Stacks of cartons lean on an upright box tube while a pad rises from below and clamps them. When the clamp shuts on nothing, a finger could get between the pad and the metal above it. This part fills that place. Heights count from the tube's lower end.

- Tube: 15.9 × 57.15 mm outside, 13.5 × 54.75 mm inside, open below. One wide face guides the stack, and the new part must carry that face on downward without a step.
- Behind the tube, 0.5 mm away, a cylinder's metal end lies at the same height, 50 mm deep and 60 mm wide. Air fittings hang from it, starting 30 mm behind the tube.
- The shut pad stops at −26 mm. It lies under the tube, ends just in front of the cylinder, and can push with 280 N at 6 bar. A regulator sets its air.
- It must yield to a finger and stay in place when cartons rub past.
- Indoors, dusty; 1000 a year.

It has to be soft, so I make it of foam, moulded in one piece in a shut mould.

The body is 25 mm high, which leaves 1 mm to the shut pad, so it isn't pressed at every empty stroke. A hand that gets in there meets foam above it instead of a metal edge. In front the body has the tube's own width and stands flush with the guiding face, so cartons slide on without catching. Half a degree of draft draws the sides in by 0.2 mm toward the bottom.

The pad's edge rises just in front of the cylinder. The 26 mm left above the shut pad are room enough for a finger, but a thicker part of the hand lying across it could be pressed against the cylinder's edge. A heel therefore reaches 14 mm back from the tube and covers the metal there. It blunts the edge, but a hand that stops the pad still takes the full 280 N, twice the 140 N that ISO/TS 15066 allows. No foam lowers that, so where people share the cell the pad's regulator must be set to 3 bar, which halves the push to 140 N. It ends well before the air fittings.

On top a plug, 10 mm high, goes into the tube. It is 0.4 mm larger than the tube's inside each way, so it is squeezed in, and it tapers by 1° to start easily. Glue keeps it there when cartons rub past.

The model, in CadQuery:

```python
"""Guide buffer. Soft foam; its plug is squeezed into the tube's lower end, and its heel lies under the cylinder's end."""

import cadquery as cq

DRAFT = 1
GUIDE, GUIDE_W, GUIDE_WALL = 15.875, 57.15, 1.2
BUFFER_H, BUFFER_PLUG, BUFFER_HEEL = 25, 10, 14  # the soft end under tube and cylinder

base = cq.Sketch().rect(GUIDE + BUFFER_HEEL, GUIDE_W).vertices().fillet(1).reset()
plug = (
    cq.Sketch()
    .rect(GUIDE - 2 * GUIDE_WALL + 0.4, GUIDE_W - 2 * GUIDE_WALL + 0.4)
    .vertices()
    .fillet(1)
    .reset()
)

buffer = (
    cq.Workplane("XY", origin=(-BUFFER_HEEL / 2, 0, 0))
    .placeSketch(base)
    .extrude(-BUFFER_H, taper=DRAFT / 2)
    .union(cq.Workplane("XY").placeSketch(plug).extrude(BUFFER_PLUG, taper=DRAFT))
)

result = buffer
```
